The hinge of a boat's kick-up thruster leg needs a part that grips the tube and turns with it.

- Leg: 28.575 mm tube. A separate clamp piece grips it from the other side, with four M5 screws at ±20 mm across and ±12 mm along the leg; they reach 9 mm into this part.
- Hinge: an M8 bolt across the leg, 25 mm ahead of its centreline, between cheeks 53.975 mm apart. A 1 mm plastic washer lies on each side, and the leg must swing freely through 50 degrees. There it meets a stop, a 19.05 mm round bar between the cheeks with its centre 35 mm from the bolt's axis; this part's upper front edge must pass the bar on the way.
- Ashore, a 6 mm pin holds the raised leg. It bears on this part's front face, which must lie 14.1 mm ahead of the bolt's axis, at 15 mm below it.
- Load at the bolt: 640 N in a strike.
- Salt spray, little upkeep. 40 a year.

Grip and hinge are put into one block of 6061-T6, sawn and milled, so nothing can work loose between them.

A round groove of the tube's diameter stops 1 mm short of the half circle. With the clamp opposite, that leaves a 2 mm gap, so the four screws squeeze the tube and not each other's faces. Their threads are 13 deep, for 9 of screw.

The width is 50.8. With both washers that leaves 53.975 − 50.8 − 2 = 1.2 mm of side play, enough to swing freely when salt has dried in the joint. The 8.2 hole runs the full width, so the 8 mm bolt bears at only 640 / (8 × 50.8) = 1.6 MPa.

Height is 40, or 20 below the bolt. The stay pin touches 15 below it, so it meets the flat face 5 inside its edge. Above the bolt, the front edge swings at √(14.1² + 20²) = 24.5 from the axis, and the stop bar begins at 35 − 19.05 / 2 = 25.5. That leaves 1.0, so the block must not grow taller.

CAD program (CadQuery, mm):

```python
"""Pivot block."""

import math
import cadquery as cq


def tan(degrees):
    return math.tan(math.radians(degrees))


def grid(xs, ys):
    return [(x, y) for x in xs for y in ys]


PITCH = {3: 0.5, 4: 0.7, 5: 0.8, 6: 1, 8: 1.25, 12: 1.5, 16: 1.5, 20: 1.5}  # M12 to M20: EN 60423 gland threads
LEG_D = 28.575
SADDLE_L = 38.1
SADDLE_H = 40
SADDLE_SCREW = 25
CLAMP_SLIT = 1
CLAMP_SCREWS = grid((-20, 20), (-12, 12))
PIVOT_WIDTH = 50.8
PIVOT_HOLE = 8.2


def tap_drill(size):
    return round(size - PITCH[size] + 0.001, 1)


def tap_blind(size, depth):
    """A blind tapped hole from the origin along +X, as a solid to cut."""
    r = tap_drill(size) / 2
    bottom = depth + 2.5 * PITCH[size]
    return (
        cq.Workplane("XY")
        .polyline([
            (0, 0),
            (0, size / 2),
            (depth, size / 2),
            (depth, r),
            (bottom, r),
            (bottom + r / tan(59), 0),
        ])
        .close()
        .revolve(360, (0, 0, 0), (1, 0, 0))
    )


def clamp_half(length, width):
    leg = cq.Workplane("XY").circle(LEG_D / 2).extrude(SADDLE_H / 2, both=True)
    return (
        cq.Workplane("XY", origin=(CLAMP_SLIT, 0, 0))
        .box(length, width, SADDLE_H, centered=(False, True, True))
        .cut(leg)
    )


part = clamp_half(SADDLE_L, PIVOT_WIDTH)

screw = tap_blind(5, 13)
for y, z in CLAMP_SCREWS:
    part = part.cut(screw.translate((CLAMP_SLIT, y, z)))

pivot = (
    cq.Workplane("XZ", origin=(SADDLE_SCREW, 0, 0))
    .circle(PIVOT_HOLE / 2)
    .extrude(PIVOT_WIDTH / 2, both=True)
)

result = part.cut(pivot)
```
